The payload of a survey drone sits in a drawer pushed up into the belly by hand. At each end a fixed guide leads the drawer and gives its sprung bolt a place to catch.

Datum: the lower screw hole, on the bulkhead's face.

- Bulkhead: 2 mm thick, with two 3.4 mm holes, the second 23 mm above the first, for M3 × 8 screws from behind.
- Drawer channel: 12.6 mm wide; it reaches 8.2 mm from the bulkhead at one end of the drawer and 9.3 mm at the other. When home, its floor lies 23.6 mm below the datum.
- Bolt: 8 wide, 5 high, bevelled 45° on top. Its flat underside comes to rest 18.5 mm below the datum and its tip 4 mm from the bulkhead.
- The drawer can be pushed 0.6 mm past home.
- Load: 40 N down on the bolt, plus the push of a foam seal.
- Dust and damp; 240 a year.

The drawer slides here dry and dusty, so I choose acetal, which needs no grease. Extruded bar comes some tenths oversize, and the tighter channel leaves only 0.2 mm in front, so the bar is first planed to 12 × 8 mm. It then fits the channel with 0.3 mm at each flank, and is simply sawn to 55 mm.

The notch is milled right across, 4.5 mm deep for a bolt that enters by 4. It is 6 mm high: 5 for the bolt, 0.6 for pushing past home, and a little to spare. Its ledge lies 4.5 mm above the lower end. With 40 N on a root of 12 × 4.5 mm the shear is under 1 MPa.

A 2 mm chamfer on the lower front edge meets the bolt's bevel and presses it back as the drawer rises. Both M3 holes are tapped straight into the acetal. The screws engage by 6 mm and end inside the bar, clear of the sliding face.

The model, in CadQuery:

```python
"""Drawer guide. A bolt of the drawer catches in its notch.

y = 0 is the bulkhead's face, and z = 0 the guide's lower end, 23 mm below the lower screw hole.
"""

import cadquery as cq

GUIDE, GUIDE_Z, GUIDE_HOLES, GUIDE_LEAD = (12, 8, 55), 145, (23, 46), 2  # drawer guides, their screws, and the chamfer that presses a bolt back
SLAM_Z = 139.5
BOLT_DEEP = 10
GUIDE_NOTCH = (4.5, 6)

LEDGE_Z = SLAM_Z + BOLT_DEEP - GUIDE_Z  # the ledge that a bolt lies on

notch = cq.Workplane(origin=(0, GUIDE[1] - GUIDE_NOTCH[0], LEDGE_Z)).box(
    GUIDE[0], *GUIDE_NOTCH, centered=(True, False, False)
)

guide = (
    cq.Workplane()
    .box(*GUIDE, centered=(True, False, False))
    .faces("<Z")
    .edges(">Y")
    .chamfer(GUIDE_LEAD)
    .cut(notch)
    .copyWorkplane(cq.Workplane("XZ"))
    .pushPoints([(0, z) for z in GUIDE_HOLES])
    .hole(3)  # M3
)

result = guide
```
